A small servo motor in a robot's elbow drives a toothed belt. It needs a mount that lets a fitter tension the belt.

Positions are from the motor's nominal axis, with y pointing away from the driven pulley:
- Motor: 1.4 kg, 60 mm square flange, 7 thick, with a 50 mm pilot, 3 long, and four 5.5 holes on a 70 mm circle. The shaft passes through the mount.
- Four fixed pillars with M5 threads stand on the shaft's side, at x = ±37 and y = −8 and +12.
- Adjustment: 2 mm each way along y.
- The belt pulls along −y with about 60 N at peak, plus its tension.
- The pillars' screws are reached from behind, past the motor's body.

300 a year, indoors.

A flat plate between motor and pillars is enough, and the adjustment can lie in it as slots. I cut it by laser from 6.35 mm S235, 86 × 66.

The four slots are 5.5 wide and run along y with 4 mm between their end centres, which gives the 2 mm each way. At x = ±37 an M5 head, 8.5 across, starts 32.75 from the middle. It clears the motor's 30 mm half width, so a long key gets past.

The motor's screws go through its flange into threads in the plate, so no nut is needed on the belt's side. An M5 × 12 leaves 5 mm of thread in the plate beyond the 7 mm flange. The central hole is 50.3 for the 50 mm pilot, so the pilot places the motor and the screws only clamp.

After tapping, the plate is tumbled to take off the burrs and zinc-plated.

CAD program (FreeCAD, mm):

```python
"""J4 motor plate."""

import math
import FreeCAD as App
import Part
from FreeCAD import Vector

J4_PLATE_THICK = 6.35
CLEARANCE = {3: 3.4, 4: 4.5, 5: 5.5, 6: 6.6, 8: 9, 10: 11, 12: 13.5, 16: 18}

# AC servo motor 60
MOTOR_PILOT = 50
MOTOR_PCD = 70
MOTOR_SCREW = 5

J4_MOTOR_PLATE = (86, 66)
SLOT_TRAVEL = 4
J4_STANDOFFS = [(x, y) for x in (-37, 37) for y in (-8, 12)]


def polar(radius, angle):
    return radius * math.cos(math.radians(angle)), radius * math.sin(math.radians(angle))


def circle(pcd, count, start=0):
    return [polar(pcd / 2, start + 360 * k / count) for k in range(count)]


def slot(x, y, travel, width, depth):
    """A slot along y, centred on (x, y), going up from z = 0."""
    r, h = width / 2, travel / 2
    outline = [
        Part.Arc(Vector(x + r, y + h, 0), Vector(x, y + h + r, 0), Vector(x - r, y + h, 0)),
        Part.LineSegment(Vector(x - r, y + h, 0), Vector(x - r, y - h, 0)),
        Part.Arc(Vector(x - r, y - h, 0), Vector(x, y - h - r, 0), Vector(x + r, y - h, 0)),
        Part.LineSegment(Vector(x + r, y - h, 0), Vector(x + r, y + h, 0)),
    ]
    wire = Part.Wire([c.toShape() for c in outline])
    return Part.Face(wire).extrude(Vector(0, 0, depth))


size = J4_MOTOR_PLATE
thick = J4_PLATE_THICK
slots = J4_STANDOFFS

plate = Part.makeBox(size[0], size[1], thick, Vector(-size[0] / 2, -size[1] / 2, 0))
corners = [e for e in plate.Edges if e.BoundBox.ZLength > thick / 2]
plate = plate.makeFillet(4, corners)

holes = [Part.makeCylinder(MOTOR_PILOT / 2 + 0.15, thick)]
holes += [slot(x, y, SLOT_TRAVEL, CLEARANCE[5], thick) for x, y in slots]
# motor threads
holes += [Part.makeCylinder(MOTOR_SCREW / 2, thick, Vector(x, y, 0)) for x, y in circle(MOTOR_PCD, 4, 45)]

result = plate.cut(holes).removeSplitter()
Part.show(result)
```
